In the holding brake of a robot's wrist joint, a hardened steel star is clamped on the motor shaft and may slip under a shock. One of these parts lies on each side of the star and turns with the shaft.

- Shaft: Ø18 with two flats, 16.5 mm apart.
- Star: 2 mm thick, bore Ø18.3, hub Ø27.
- A spring ring, Ø18.2 to Ø24 and 1.5 mm high, presses the stack with 50 N.
- Shaft shoulder to retaining clip: 5.5 mm for star, spring and both parts.
- Through the 101:1 reducer, the brake must hold 10 N m at the joint and slip below 36 N m.
- It runs dry, without sticking or rusting, at 5 to 40 °C.
- Two per wrist joint, 6,000 a year.

Slip torque rests on friction, so the pair of materials comes first. Phosphor bronze runs dry against hardened steel without seizing and does not rust. The part is flat and is laser cut from 1 mm sheet. Two of them, with the 2 mm star and 1.5 mm spring, fill the 5.5 mm on the shaft.

The outside is Ø24.6, just over the spring's Ø24, so the spring is supported across its full width. Contact with the star runs from Ø18.3 to Ø24.6, a mean radius of 10.7 mm. At a friction of 0.25, two faces give 2 × 0.25 × 50 N × 10.7 mm = 0.27 N m. Through 101:1 that is 27 N m without losses, above the 10 to hold. A shock at the joint must also overcome the reducer's own friction: at about 78% efficiency the star slips only at 27 / 0.78 = 35 N m, barely under the 36. Above a friction of 0.26 it would pass that limit, and dry bronze on steel can reach 0.35, which gives 48 N m. So the 50 N spring must give way to one of 30 N before the brake is built. That slips at 21 N m, and keeps both limits from a friction of 0.16 to 0.43. The pair is still to be tested.

The bore copies the shaft's two flats with 0.15 mm of play on the radius. The flats make the washer turn with the shaft, so all slip happens on the star's faces and not on the shaft shoulder or spring.

The part in OpenSCAD (millimetres):

```openscad
// Small friction washer.

$fn = 96;

// rotor shaft
drive_r = 9;
flats = 16.5;

friction_t = 1;  // washers on both sides of the brake star

module two_flats(play) {
    intersection() {
        circle(drive_r + play);
        square([flats + 0.04 + 2 * play, 4 * drive_r], center = true);
    }
}

module friction_sketch() {
    difference() {
        circle(drive_r + 3.3);
        two_flats(0.15);
    }
}

linear_extrude(friction_t) friction_sketch();
```
